- Vertical slide of a router, which carries the spindle at its foot and travels 140 mm.
- Datum: the vertical screw's axis; x right, y to the rear.
- The carriage's rear face is at y -10. The screws of its front rollers have their heads on this face, at x ±27, and these stand out to y -6.25. Its four 24 mm rollers, grooved for a round track of 10 mm, run in the plane y = 0 with track centres at x ±29. Rollers, nut and screw heads reach back to y 13.
- The rollers' axes are 42 above and 36.5 below a reference level on the carriage. The plate under this part may rise until its top is 48.8 below that level.
- Motor plate on top and tool plate below, each with M5 screws at (±29, 0).
- Load: 50 N at the tool, which puts up to 155 N sideways on one roller.
- The motor's 2.6 mm lead runs down the left front edge. A conduit clip needs an M3 fixing on the left wall at y 7.5, 85 below the top.
- 500 a year, among dust and chips.

The length follows from the travel. At the bottom of the stroke the upper rollers must still be fully on their tracks: 48.8 + 140 + 42 + 12 = 242.8 mm, so the column is 244 mm.

It is extruded in 6063-T6 and anodised. The section is a shallow trough, 74 × 29 mm with 2.5 mm walls, open toward the carriage. It goes round the screw and rollers from behind and shields them. Each track is a round rib of 10 mm on a 3 mm web from the side wall. The ribs' 4.2 mm cores take the M5 threads of both end plates, 14 mm deep, so no separate bosses are needed.

The side walls run on past the ribs to y -5 as lips 1.5 mm thick. Inside the left one is a groove for the motor's lead. The front stays 5 mm clear of the carriage's face, but the ribs pass the screw heads on it with only 1.25 mm to spare. The clip's M3 thread goes straight through the left wall, which is enough for a light conduit.

CAD program (CadQuery, mm):

```python
"""Z column."""

import cadquery as cq

core = {3: 2.5, 4: 3.3, 5: 4.2, 8: 6.8}  # tap drills
rib_r = 5
rib_reach = 14  # roller axis to rib axis
port_thread = 14
z_roller_x = 15
column_len, column_half, column_back, column_front, column_r, column_wall = 244, 37, 24, -5, 14, 2.5
clip_at = (-42, 0, -85)
clip_screw_y = 7.5
column_rib_x = z_roller_x + rib_reach


def mirrored(points):
    return [(-x, *rest) for x, *rest in reversed(points)] + list(points)


column_screws = mirrored([(column_rib_x, 0)])
clip_tap = (clip_screw_y, column_len / 2 + clip_at[2])


def outline(corners):
    """A face through corners (x, y) or (x, y, radius)."""
    points = [c[:2] for c in corners]
    sketch = cq.Sketch().polygon(points + points[:1])
    for x, y, r in (c for c in corners if len(c) > 2):
        sketch = sketch.reset().vertices(cq.selectors.NearestToPointSelector((x, y, 0))).fillet(r)
    return sketch.reset()


def column_section():
    w, inside = column_half, column_back - column_wall
    half = [(w - column_wall, inside, column_r - column_wall), (w - column_wall, 3, 0.8), (column_rib_x + 2, 3), (column_rib_x + 2, 0), (w - 1.5, 0, 0.8),
            (w - 1.5, column_front, 0.5), (w, column_front, 0.5), (w, column_back, column_r)]
    return outline(mirrored(half))


def tapped_ends(body, places, d, length):
    for start in (-length / 2, length / 2 - port_thread):
        body = body.cut(cq.Workplane("XY", origin=(0, 0, start)).pushPoints(places).circle(d / 2).extrude(port_thread))
    return body


bottom = cq.Workplane("XY", origin=(0, 0, -column_len / 2))
ribs = bottom.pushPoints(column_screws).circle(rib_r).extrude(column_len)
cores = bottom.pushPoints(column_screws).circle(core[5] / 2).extrude(column_len)
part = bottom.placeSketch(column_section()).extrude(column_len).union(ribs).cut(cores)
part = tapped_ends(part, column_screws, 5, column_len)
part = part.cut(
    cq.Workplane("YZ", origin=(-column_half, 0, 0)).pushPoints([clip_tap]).circle(3 / 2).extrude(column_wall + 1)
)

result = part
```
